A gantry's runway girder is a welded box, 400 mm wide over its two side walls; this part is a side wall from the middle column to the middle of the bay. Take x along the runway from the girder's end over the column, and z up from the top of its seat plate. The column supports the girder up to x = 350. The bottom stays level to x = 1,000, then slopes down at 28 degrees, and the belly plate lies at z = -350. The top flange lies at z = 442, and the next wall follows at x = 3,990. A truck loads the girder with up to 56 kN. At x = 0 the girder is bolted to its neighbour by two M20 bolts at z = 170, and a fitter must reach them from outside. Indoors; 72 a year.

The two side walls share 56 kN, so each carries up to 28 kN in shear. That is little for steel, and a plain plate does it: S355, 7.94 mm thick, laser-cut and welded into the girder.

The outline follows the plates around it, 442 mm high over the column and 792 mm in the belly. One plate with the slope cut into its edge avoids a seam at the bend of the girder.

The splice bolts need a hand and a spanner inside the box. I cut a window 170 by 210 mm, centred at x = 170 and z = 170, with corners of 25 mm radius. It lies wholly above the column, where the girder is held from below. Even if the full 28 kN crossed it, the remaining 232 mm of height would see only 15 MPa. There is also a 70 mm hole in the belly. The plate is painted with the finished girder.

The model, in build123d:

```python
"""Inner web."""

from functools import cache
from math import radians, tan
from build123d import *

T8 = 7.94
T13 = 12.7
T25 = 25.4
T38 = 38.1


def row(count, pitch, middle=0):
    return [middle + (k - (count - 1) / 2) * pitch for k in range(count)]


def slope(angle):
    return tan(radians(angle))


RAIL_L = 3990
BAY = 7800
CAP_Z = 4850
RUN_TOP = 5330
HAUNCH_AT, HAUNCH_DROP, HAUNCH_ANGLE = 1000, 350, 28
HAUNCH_RUN = HAUNCH_DROP / slope(HAUNCH_ANGLE)
WEB_Z = CAP_Z + T25
WEB_H, BELLY_AT = RUN_TOP - T13 - WEB_Z, HAUNCH_AT + HAUNCH_RUN
HAND_HOLE_AT = 170
HAND_HOLE_W = 170
HAND_HOLE_H = 210
SPLICE_Z = 170
WEB_HOLE, WEB_HOLE_Z, WEB_HOLES = 70, -125, row(2, 2100, BAY / 2)
CUT = Mode.SUBTRACT


def rectangle(x0, x1, y0, y1):
    return [(x0, y0), (x1, y0), (x1, y1), (x0, y1)]


def centred(length, width, x=0, y=0):
    return rectangle(x - length / 2, x + length / 2, y - width / 2, y + width / 2)


def slab(outline, thickness, radius=0, plane=Plane.XY, mode=Mode.ADD):
    """Sketch an outline, round its corners and extrude it."""
    with BuildSketch(plane) as sketch:
        Polygon(*outline, align=None)
        if radius:
            fillet(sketch.vertices(), radius)
    extrude(sketch.sketch, thickness, dir=plane.z_dir, mode=mode)


def window(outline, radius):
    slab(outline, T38, radius, mode=CUT)


def holes(d, points, plane=Plane.XY, depth=None, point=False):
    """Through holes, or holes to a depth under the plane, with a flat floor or the drill's point."""
    with Locations(plane), Locations(*points):
        if depth is None:
            Hole(d / 2)
        else:
            Cylinder(d / 2, depth, align=(Align.CENTER, Align.CENTER, Align.MAX), mode=CUT)
        if point:
            with Locations((0, 0, -depth)):
                Cone(0, d / 2, 0.3 * d, align=(Align.CENTER, Align.CENTER, Align.MAX), mode=CUT)


def inner_web():
    slab([(0, 0), (HAUNCH_AT, 0), (BELLY_AT, -HAUNCH_DROP), (RAIL_L, -HAUNCH_DROP), (RAIL_L, WEB_H), (0, WEB_H)], T8)
    holes(WEB_HOLE, [(WEB_HOLES[0], WEB_HOLE_Z)])


@cache
def make_inner_web():
    """Runway web from the middle column to the middle of the bay; drawn lying flat, so y here is the girder's z."""
    with BuildPart() as piece:
        inner_web()
        window(centred(HAND_HOLE_W, HAND_HOLE_H, HAND_HOLE_AT, SPLICE_Z), 25)
    return piece.part


result = make_inner_web()
```
